- Joins a swivel drum to an air cylinder, closes the cylinder's rear end and carries its two G1/8 ports.
- Datum: the face against the drum, on the axis; y across, z up.
- Drum: 130 mm across, spigot 57.92 mm and 2 mm long; six M5 screws on a 112 mm circle, every 60° from the top, put in from the cylinder's side.
- Hub: a 30 mm journal that reaches to 7.5 mm and turns 270°; cylinder air must not pass it.
- Barrel: 85 mm square, its face at 18 mm, bore 40, M6 threads at y ±33, z ±27, and an air way to the far end at y -25.8, z 18.5.
- Rod collar: 29 mm across, comes back to 11.75 mm.
- Piston: stops at 21.75 mm on an elastic ring 37 x 31 x 7 with a 37.9 mm snap rim.
- 8 bar, end blows of about 4 kN. Needed: 1,500 a year.

Nearly everything here is round and shares one axis, so the flange is turned from 6061-T6, then drilled from both faces and anodised.

The 30.4 mm centre bore clears both hub and collar. With the rod in, only the gap from 7.5 to 11.75 mm is open between them, so the 4 mm feed comes in at 9.3 mm. The air then passes the collar through a ring-shaped gap of 65 mm². The second port meets a drilling that turns toward the barrel's air way.

A groove of 33.4 mm squeezes a 2 mm O-ring by 0.3 mm on the hub's journal. The M6 heads are sunk in the drum's face, where the drum covers them; the M5 heads are sunk in the other face, beside the barrel. The elastic ring snaps into an undercut and stands 1.75 mm proud of the 2 mm spigot. The ports sit 25° to either side of the top, clear of the screws. A G1/8 fitting seals on a flat: 7.5 mm from the port's axis the bare round falls away by 0.43 mm, and a washer there would leak. So each port has a flat 15 mm across and 0.7 mm deep, and its mouth is only 10.3 mm wide, which leaves a land of 2.35 mm all round.

The model, in CadQuery:

```python
"""Port flange. X runs along the axis toward the barrel; the face against the drum lies at x = 70."""

import math
import cadquery as cq

bore = 40
edge = 0.5
lead = 0.3
pilot_play = 0.08
drill_angle = 140
clearance_hole = {5: 5.5, 6: 6.6, 8: 8.5}
counterbore = {5: 10.5, 6: 11, 8: 14.5}
head_sink = 0.5
cord, cord_groove_w, cord_groove_depth = 1.5, 2.0, 1.15  # static O-rings
flange_x = 70
barrel_x = 88
drum_d = 130
bolt_r = 56
rim_screw = 5
flange_angles = range(0, 360, 60)
seam_gap = 0.1
spigot_d, spigot_len = 58, 2
port_d = 9.73
port_core = 8.8
port_thread = 8.5
port_drilled = 10.2
port_mouth = 10.3
spot_d, spot_depth = 15, 0.7  # the flat on which a fitting seals
cylinder_port_x, cylinder_port_angle = 79.3, 25
air_d = 4
channel_y, channel_z = -25.8, 18.5  # air way to the front of the piston
channel_ring_d = 5
tie_y = 33
tie_z = 27
tie_screw = 6
tie_spots = [(sy * tie_y, sz * tie_z) for sy, sz in ((1, 1), (-1, 1), (-1, -1), (1, -1))]
flange_spigot = 2
end_ring_d = 41.5
room_d = 30.4
buffer_d = 37
buffer_t = 7
buffer_proud = 1.75
barb, barb_w, barb_play = 0.45, 1, 0.2  # the elastic ring, here called buffer, snaps into an undercut
rotary_x = 73.7
rotary_groove_w = 2.7
rotary_groove_d = 33.4
cross_d = 3.5


def sin(angle):
    return math.sin(math.radians(angle))


def cos(angle):
    return math.cos(math.radians(angle))


def tan(angle):
    return math.tan(math.radians(angle))


def polar(r, angle):
    """(y, z) at that radius and angle from the top."""
    return (r * sin(angle), r * cos(angle))


def contour(corners, inside=False):
    """Points (x, diameter) of a turned contour, with its corners chamfered."""
    face = 100 if inside else -100
    row = [(corners[0][0], corners[0][1] + face), *corners, (corners[-1][0], corners[-1][1] + face)]
    points = []
    for before, (x, d, *size), after in zip(row, row[1:], row[2:]):
        for other in (before, after) if size else ():
            run = math.hypot(other[0] - x, (other[1] - d) / 2)
            points.append((x + (other[0] - x) * size[0] / run, d + (other[1] - d) * size[0] / run))
        if not size:
            points.append((x, d))
    return points


buffer_seat = buffer_t - buffer_proud
flange_end = barrel_x + flange_spigot
flange_outside = contour([
    (flange_x, drum_d, lead), (barrel_x, drum_d, edge), (barrel_x, bore - pilot_play), (flange_end, bore - pilot_play, lead)])
flange_inside = contour([
    (flange_x, spigot_d, lead), (flange_x + spigot_len + seam_gap, spigot_d), (flange_x + spigot_len + seam_gap, room_d, lead),
    (flange_end - buffer_seat, room_d), (flange_end - buffer_seat, buffer_d), (flange_end, buffer_d, lead)], True)
flange_undercut = (flange_end - buffer_seat, flange_end - buffer_seat + barb_w + barb_play, buffer_d + 2 * barb + barb_play)
rotary_groove = (rotary_x, rotary_x + rotary_groove_w, rotary_groove_d)
end_groove = (barrel_x - cord_groove_depth, barrel_x, end_ring_d)  # the seat of a static O-ring


def on_drum(x, angle, r=drum_d / 2):
    return cq.Plane(origin=(x, *polar(r, angle)), xDir=(1, 0, 0), normal=(0, *polar(1, angle))).location


def turned(points):
    """The solid of a closed outline of (x, diameter), revolved about X."""
    return cq.Workplane("XY").polyline([(x, d / 2) for x, d in points]).close().revolve(360, (0, 0, 0), (1, 0, 0))


def ring(groove, mouth_d):
    x0, x1, d = groove
    return turned([(x0, mouth_d), (x1, mouth_d), (x1, d), (x0, d)])


def point_of(d):
    return d / 2 / tan(drill_angle / 2)


def bored(*steps, point=False, mouth=0, above=1):
    """The room of a hole below z = 0: steps of (diameter, depth), with a drill's point and a 90 degree mouth."""
    first = steps[0][0] / 2
    outline = [(0, above), (max(first, mouth / 2 + above if mouth else 0), above)]
    if mouth:
        outline.append((first, first - mouth / 2))
    for (d, depth), following in zip(steps, [*steps[1:], None]):
        outline.append((d / 2, -depth))
        if following:
            outline.append((following[0] / 2, -depth))
    outline.append((0, -steps[-1][1] - point * point_of(steps[-1][0])))
    return cq.Workplane("XZ").polyline(outline).close().revolve(360, (0, 0, 0), (0, 1, 0)).val()


flange_spots = [polar(bolt_r, angle) for angle in flange_angles]
channel_seat_d = channel_ring_d + 2 * cord
drop_top = math.sqrt((drum_d / 2) ** 2 - channel_y ** 2)
drop_depth = drop_top - channel_z
feed_depth = barrel_x - cylinder_port_x

front = cq.Plane(origin=(barrel_x, 0, 0), xDir=(0, 1, 0), normal=(1, 0, 0))
rear = cq.Plane(origin=(flange_x, 0, 0), xDir=(0, 1, 0), normal=(-1, 0, 0))

flange = (
    turned([*flange_inside, *flange_outside[::-1]])
    .cut(ring(rotary_groove, room_d - 1))
    .cut(ring(flange_undercut, buffer_d - 1))
    .cut(ring(end_groove, end_ring_d + 2 * cord_groove_w))
)
flange = (
    flange.copyWorkplane(cq.Workplane(front))
    .pushPoints(flange_spots)
    .cboreHole(clearance_hole[rim_screw], counterbore[rim_screw], rim_screw + head_sink)
)
flange = (
    flange.copyWorkplane(cq.Workplane(rear))
    .pushPoints(tie_spots)
    .cboreHole(clearance_hole[tie_screw], counterbore[tie_screw], tie_screw + head_sink)
)

spot = bored((spot_d, 0))
port = bored((port_d, port_thread), (port_core, port_drilled), point=True, mouth=port_mouth, above=0.1)
for side in (1, -1):
    place = on_drum(cylinder_port_x, side * cylinder_port_angle, drum_d / 2 - spot_depth)
    flange = flange.cut(spot.moved(place)).cut(port.moved(place))

# The port at +y feeds the room behind the piston, the one at -y the barrel's air way to the far end
feed = bored((air_d, (drum_d - room_d) / 2 + 1))
drop = bored((air_d, drop_depth + air_d), point=True)
channel = bored((channel_seat_d, cord_groove_depth), (cross_d, feed_depth), point=True)
flange = (
    flange.cut(feed.moved(on_drum(cylinder_port_x, cylinder_port_angle)))
    .cut(drop.moved(cq.Location((cylinder_port_x, channel_y, drop_top))))
    .cut(channel.moved(front.location * cq.Location((channel_y, channel_z, 0))))
)

result = flange
```
